- Holds the control console of a stair climber between its two hand grips, and joins the grips' inner ends.
- Datum: middle of the console's lower edge, on its back; u up along the console, v across, w out toward the user.
- Console: 84 wide, 168 long, 32 deep, back at w = 0. Fixing bosses in its back at v = ±22, u = 22 and 70.
- Grip tubes: 25.4 in diameter, end faces at v = ±46, axis at u = 35, w = 78. Each end has an M8 thread.
- A joystick at u = 32 rises to w = 71. Fingers need access to it and to keys from u = 69 up.
- Pull at the grips: 300 N in all, fore and aft.
- Bare hands touch it; rain.
- 300 a year.

The console's back and the grip ends lie 78 mm apart in depth, so the part is a U: a base behind the console and a cheek up each side to the grips. One 2 mm sheet with two bends makes it. It is 92 mm wide outside, to meet the grip ends, and 88 mm inside, which leaves 2 mm beside the console.

The cheeks are 66 mm wide at the base and taper to a 13 mm radius round the M8 bolt hole. The taper opens the sides for the fingers, and the wide foot takes the pull edge-on: 150 N × 78 mm is 12 Nm, about 8 MPa.

The base reaches from u = 2 to 108 and has four 3.8 mm holes for screws into the console's back. Bolt heads sit inside the cheeks, out of the hands' way. Stainless 304 stays clean without paint; the edges are deburred.

CAD program (build123d, mm):

```python
"""Console cradle."""

from math import asin, atan2, cos, degrees, hypot, radians, sin, tan
from build123d import *

SIDES = RIGHT, LEFT = -1, 1


def slanted(origin, angle, along, up=0):
    """The side-view point so far along a line that falls by angle from origin, and so far above it."""
    c, s = cos(radians(angle)), sin(radians(angle))
    return origin[0] + along * c + up * s, origin[1] - along * s + up * c


GRIP = (138, 1055)
CRADLE_HALF = 46
CONSOLE_AT, CONSOLE_ANGLE = (182, 981), 55
CRADLE_SHEET = 2
CONSOLE_FEET = [(s * 22, u) for s in SIDES for u in (22, 70)]


def turned(point, about, angle):
    """A side-view point swung anticlockwise about another."""
    return slanted(about, -angle, point[0] - about[0], point[1] - about[1])


def heading(a, b):
    return degrees(atan2(b[1] - a[1], b[0] - a[0]))


THREADS = {3: (0.5, 3.4, 2), 4: (0.7, 4.5, 2.5), 5: (0.8, 5.5, 3), 6: (1, 6.6, 4), 8: (1.25, 9, 5), 10: (1.5, 11, 6)}
UP = (0, 0, 1)
DOWN = (0, 0, -1)
FORE = (1, 0, 0)
PORT = (0, 1, 0)
ON_FLOOR = (Align.CENTER, Align.CENTER, Align.MIN)


def rounded_path(points, closed=False):
    """Lines through the points, each given as (point, radius); a radius of 0 leaves a sharp corner."""
    spots = [Vector(p) for p, _ in points]
    legs = []
    for k, (spot, (_, radius)) in enumerate(zip(spots, points)):
        if not radius:
            legs.append((spot, None, spot))
            continue
        back, on = (spots[k - 1] - spot).normalized(), (spots[(k + 1) % len(spots)] - spot).normalized()
        half = radians(back.get_angle(on)) / 2
        reach = radius / tan(half)
        legs.append((spot + back * reach, spot + (back + on).normalized() * (radius / sin(half) - radius), spot + on * reach))
    edges = []
    for k, (start, middle, end) in enumerate(legs):
        if middle is not None:
            edges.append(Edge.make_three_point_arc(start, middle, end))
        following = legs[(k + 1) % len(legs)][0]
        if (closed or k + 1 < len(legs)) and (following - end).length > 1e-6:
            edges.append(Edge.make_line(end, following))
    return Wire(edges)


def outline(*points):
    """A face through (x, y) or (x, y, corner radius)."""
    area = sum(a[0] * b[1] - b[0] * a[1] for a, b in zip(points, points[1:] + points[:1]))
    return Face(rounded_path([(p[:2], p[2] if len(p) > 2 else 0) for p in (points if area > 0 else points[::-1])], closed=True))


def strip(path, thickness, radius):
    """The section of a folded sheet that lies to the left of path; radius is inside the bends, unless a point has its own."""
    spots = [Vector(p[:2]) for p in path]
    lefts = [Vector(UP).cross((b - a).normalized()) for a, b in zip(spots, spots[1:])]
    near, far = [], []
    for k, spot in enumerate(spots):
        before, after = lefts[max(k - 1, 0)], lefts[min(k, len(lefts) - 1)]
        other = spot + (before + after) * (thickness / (1 + before.dot(after)))
        inside = path[k][2] if len(path[k]) > 2 else radius
        radii = (0, 0) if k in (0, len(spots) - 1) else (inside + thickness, inside) if before.cross(after).Z > 0 else (inside, inside + thickness)
        near.append((spot.X, spot.Y, radii[0]))
        far.append((other.X, other.Y, radii[1]))
    return outline(*near, *far[::-1])


def facing(point, way, across=None):
    return Location(Plane(origin=point, x_dir=across, z_dir=way))


def drill(points, way, d, depth):
    """Holes from points on a face, going in along way."""
    with Locations(*[facing(p, way) for p in points]):
        Cylinder(d / 2, depth, align=ON_FLOOR, mode=Mode.SUBTRACT)


def about(origin, *points):
    """Side-view points as seen from a piece's own origin."""
    return [(p[0] - origin[0], p[1] - origin[1], *p[2:]) for p in points]


def at_height(z, points):
    return [(p[0], p[1], z) for p in points]


def touching(point, radius, turn):
    """Where a line from point touches a circle about the origin."""
    return slanted((0, 0), -heading((0, 0), point) - turn * (90 - degrees(asin(radius / hypot(*point)))), radius)


GRIP_U, GRIP_W = about(CONSOLE_AT, turned(GRIP, CONSOLE_AT, -CONSOLE_ANGLE))[0]

sheet, (near, far) = CRADLE_SHEET, (12, 78)
section = strip([(-CRADLE_HALF, GRIP_W + 20), (-CRADLE_HALF, -sheet), (CRADLE_HALF, -sheet), (CRADLE_HALF, GRIP_W + 20)], sheet, sheet)
with BuildPart() as cradle:
    extrude(Plane.XZ.offset(-near) * section, far - near, dir=PORT)
    with BuildSketch(Plane.YZ):
        add(Pos(GRIP_U, GRIP_W) * outline(touching((near - GRIP_U, 14 - GRIP_W), 13, -1), (near - GRIP_U, 14 - GRIP_W), (near - GRIP_U, -sheet - GRIP_W), (far - GRIP_U, -sheet - GRIP_W),
                                          (far - GRIP_U, 14 - GRIP_W), touching((far - GRIP_U, 14 - GRIP_W), 13, 1)))
        with Locations((GRIP_U, GRIP_W)):
            Circle(13)
    extrude(amount=CRADLE_HALF, both=True, mode=Mode.INTERSECT)
    flat = CRADLE_HALF - 2 * sheet
    extrude(outline((-flat, near), (-26, 2, 6), (26, 2, 6), (flat, near), (flat, far), (flat - 6, 108, 12), (6 - flat, 108, 12), (-flat, far)), sheet, dir=DOWN)
    drill([(-CRADLE_HALF, GRIP_U, GRIP_W)], FORE, THREADS[8][1], 2 * CRADLE_HALF)
    drill(at_height(0, CONSOLE_FEET), DOWN, 3.8, sheet)

result = cradle.part
```
